Job: chill the freezing cylinder of a soft-serve machine from outside with evaporating R404A.

The cylinder is stainless tube of 100 mm outside diameter. Take its axis and its front end as datum. Bulkheads stand at 33 and 295 mm from the front, and a feed pipe of 20 mm enters from above at 272 mm. The coil must lie between the front bulkhead and that pipe.

Two sockets below the cylinder take tube of 9.5 mm, and tube ends must reach 110 mm below the axis:

- liquid: 54.8 mm left of the axis, 65 mm from the front
- suction: 54.8 mm right of the axis, 253.5 mm from the front

The refrigerant reaches about 20 bar at standstill in a hot room. The cylinder and both sockets will be surrounded by foam afterwards, so nothing can be repaired later. Each kiosk has two cylinders, which makes 400 coils a year.

A joint buried in foam is a leak nobody can reach, so the coil is one length of tube, about 5.2 m, with its only joints in the sockets. The foam covers these two as well, so they must be proved tight under pressure before it is poured.

Soft copper conducts well, winds easily and can be soldered to the cylinder for good contact. The tube is 9.5 x 0.8 mm. At 20 bar its wall sees 2 x 7.9 / 1.6 = 10 MPa, which is little even for annealed copper.

It is wound on a mandrel to a mean radius of 54.8 mm, which leaves 0.05 mm to the cylinder for the solder. The pitch of 13 mm leaves 3.5 mm between turns.

There are 14.5 turns over 188.5 mm. The half turn brings the ends out on opposite sides with both straight tails of 110 mm pointing down, straight into the sockets. The last turn ends 3.7 mm short of the feed pipe.

CAD program (CadQuery, mm):

```python
"""Evaporator coil. The cylinder's axis is z, toward the rear, and its front end lies at z = -65; seen from the front, x is to the left and y up."""

import cadquery as cq

BARREL_D = 100
COIL_TUBE = 9.5
COIL_PITCH = 13
COIL_TURNS = 14.5
COIL_TAIL = 110
COIL_R = (BARREL_D + COIL_TUBE) / 2 + 0.05


def wound(d, wall, radius, pitch, turns, tail=0):
    """Rod or tube wound right-handed about z from (radius, 0, 0), in half turns, with a straight tail at each end."""
    half = cq.Wire.makeHelix(pitch, pitch / 2, radius).Edges()[0]
    halves = [
        half.moved(cq.Location(cq.Vector(0, 0, k * pitch / 2), cq.Vector(0, 0, 1), 180 * k))
        for k in range(round(2 * turns))
    ]
    path = cq.Workplane(obj=cq.Wire.assembleEdges(halves))
    profile = cq.Workplane("XZ", origin=(radius, 0, 0)).circle(d / 2)
    if wall:
        profile = profile.circle(d / 2 - wall)
    coil = profile.sweep(path, isFrenet=True)
    if tail:
        for end in coil.faces("%PLANE").vals():
            coil = coil.union(cq.Workplane(obj=cq.Solid.extrudeLinear(end, end.normalAt() * tail)))
    return coil


result = wound(COIL_TUBE, 0.8, COIL_R, COIL_PITCH, COIL_TURNS, COIL_TAIL)
```
